When the hip motors of a walking robot push a patient's legs, her sacrum presses back with up to 846 N, centred 66 mm below the lower edge of a cross-beam; this part holds a pad of 200 by 112 by 15 mm there and takes the load to the beam. Its neighbour's flat front offers M5 threads 9 mm above that edge, 20 and 90 mm to each side of the middle, and a thin panel that must not be loaded stands 16 mm behind this front; two of its screws, 88 mm to each side of the middle and 108 mm below the edge, stick out 2.5 mm forward. The pad's face should recede by 5 degrees downward to follow the body, air should reach the pad's back, and 60 are needed a year.

This is a cantilever below the beam. A sheet 196 mm wide and 4 mm thick carries 846 × 66 / (196 × 4² / 6) = 107 MPa at the beam's edge, and more just below its four screws, where the load gathers. 5052-H32 sheet yields near 190, which leaves little for that, so it is 7075-T6, with a yield near 500.

The blank is laser-cut and bent once by 5 degrees, on a 20 mm inside radius, 7 mm below the beam's edge. Four 5.5 mm holes take the screws. The sheet ends 120 mm below the edge and so backs nearly the whole pad. Twelve 22 mm holes let air through; they lie low, where little bending is left.

Stiffness sets the thickness. At the peak load a 3 mm sheet would swing about 6 mm at its lower edge, which uses up the gap to the panel. At the panel's two screws it would swing at least 5 mm and has only 4.7 mm, so it would strike them. The 4 mm sheet swings (3 / 4)³ = 0.42 times as far. At the load's centre it gives 1.1 mm and has 11 mm of room. At its lower edge it swings about 2.5 mm of the 6 mm there, and at the two screws, which lie higher, a little less, so it clears them by about 2 mm. The peak load still needs a test.

The model, in FreeCAD:

```python
"""Seat plate. X runs to the wearer's right, Y up and Z backward; the beam's lower edge lies at Y = 56 and its front at Z = 140."""

import math
import FreeCAD as App
import Part
from FreeCAD import Vector

CLEAR = {3: 3.4, 4: 4.5, 5: 5.5, 6: 6.6}
BEAM_Y = 110
BEAM_H = 108
BEAM_Z = (140, 156)
BOX_Y = (-64, 85, 160)
SEAT_FIX, SEAT_FIX_Y, SEAT_T, SEAT_R, SEAT_TILT, SEAT_PAD = (-90, -20, 20, 90), 65, 4, 20, 5, (200, 112, 15)  # so thick that it clears the panel's two screws at the peak load
SEAT_VENT_D, SEAT_VENTS = 22, [(x, y) for x in range(-75, 76, 30) for y in (-46, -18)]


def band(path, thick):
    """The section of a bent strip, from its middle line: corners (z, y), the middle one with its inside radius."""
    (z0, y0), (z1, y1, radius), (z2, y2) = path
    tilt = math.atan2(z2 - z1, y1 - y2)
    middle = radius + thick / 2
    centre = Vector(0, y1 + middle * math.tan(tilt / 2), z1 + middle)
    start, end = Vector(0, y0, z0), Vector(0, y2, z2)

    def front(angle):
        return Vector(0, -math.sin(angle), -math.cos(angle))

    def side(r, offset):
        a, b, c = [centre + front(angle) * r for angle in (0, tilt / 2, tilt)]
        top, bottom = start + front(0) * offset, end + front(tilt) * offset
        edges = [Part.LineSegment(top, a).toShape(), Part.Arc(a, b, c).toShape(), Part.LineSegment(c, bottom).toShape()]
        return top, bottom, edges

    top_1, bottom_1, outer = side(radius + thick, thick / 2)
    top_2, bottom_2, inner = side(radius, -thick / 2)
    edges = outer + [Part.LineSegment(bottom_1, bottom_2).toShape()] + inner[::-1] + [Part.LineSegment(top_2, top_1).toShape()]
    return Part.Face(Part.Wire(edges))


def holes(d, spots, z0, z1, on=App.Placement()):
    """Cylinders to cut, between two heights over a plane."""
    return [Part.makeCylinder(d / 2, z1 - z0, Vector(x, y, z0)).transformed(on.toMatrix()) for x, y in spots]


SEAT_KNEE = BEAM_Y - BEAM_H / 2 - 7
SEAT_SLOPE = App.Placement(Vector(0, SEAT_KNEE, BEAM_Z[0] - SEAT_T / 2), App.Rotation(Vector(1, 0, 0), -SEAT_TILT))
SEAT_PATH = [(BEAM_Z[0] - SEAT_T / 2, SEAT_FIX_Y + 5.5), (BEAM_Z[0] - SEAT_T / 2, SEAT_KNEE, SEAT_R),
             (BEAM_Z[0] - SEAT_T / 2 + (SEAT_KNEE - BOX_Y[0]) * math.tan(math.radians(SEAT_TILT)), BOX_Y[0])]


def make_seat_plate():
    width = SEAT_PAD[0] - 4
    part = band(SEAT_PATH, SEAT_T).translated(Vector(-width / 2, 0, 0)).extrude(Vector(width, 0, 0))
    cuts = holes(CLEAR[5], [(x, SEAT_FIX_Y) for x in SEAT_FIX], BEAM_Z[0] - SEAT_T, BEAM_Z[0])
    cuts += holes(SEAT_VENT_D, [(x, y - SEAT_KNEE) for x, y in SEAT_VENTS], -SEAT_T, SEAT_T, SEAT_SLOPE)
    return part.cut(cuts)


result = make_seat_plate()
Part.show(result)
```
